At the front of a flatbed vehicle, crews lift loads over a steel end rail. Near its right-hand end, hands, sleeves and straps rub on the rail's bare upper edge. This part covers that stretch.

The rail is 8 mm thick and painted. On the deck side its face is free for 40 mm below the top, down to a steel plate, but a post stands 6 mm from it over part of the stretch. On the outer side a rubber bumper, level with the rail's top, starts 11 mm in front of the rail. The stretch to cover is at least 260 mm long and ends close to the rail's end. The bumper's screws fill two threaded holes in the rail here, and no more may be added. The part sees sun, rain and rough handling, but carries no load. 150 a year.

Only two faces need covering, the top and the deck side, so an L-shaped trim is enough. It is PVC angle, extruded and cut to 290 mm. Forty-odd metres a year don't justify a mould, and the shape has nothing that changes along its length.

The wall is 3 mm, which leaves 3 mm to the post. The long leg hangs 39 mm down the deck side and stops 1 mm above the plate, so the top leg sits on the rail and not the long one on the plate. The top leg crosses the rail's 8 mm and reaches 4 mm past it, which leaves 7 mm to the bumper's rubber.

The outside corner toward the deck is rounded to 3 mm, because that is where hands and straps come over.

With no new holes allowed, it is glued. Both legs give the glue flat faces, and the corner locates the trim while it sets.

The part in FreeCAD (millimetres):

```python
"""Rail cover."""

import FreeCAD as App
import Part
from FreeCAD import Vector

RAIL_T = 8

points = [(0, -39), (0, 0), (RAIL_T + 4, 0), (RAIL_T + 4, 3), (-3, 3), (-3, -39)]
outline = Part.makePolygon([Vector(0, y, z) for y, z in points + points[:1]])
cover = Part.Face(outline).extrude(Vector(290, 0, 0))

corner = [e for e in cover.Edges if e.CenterOfMass.isEqual(Vector(145, -3, 3), 1e-4)]
result = cover.makeFillet(3, corner)

Part.show(result)
```
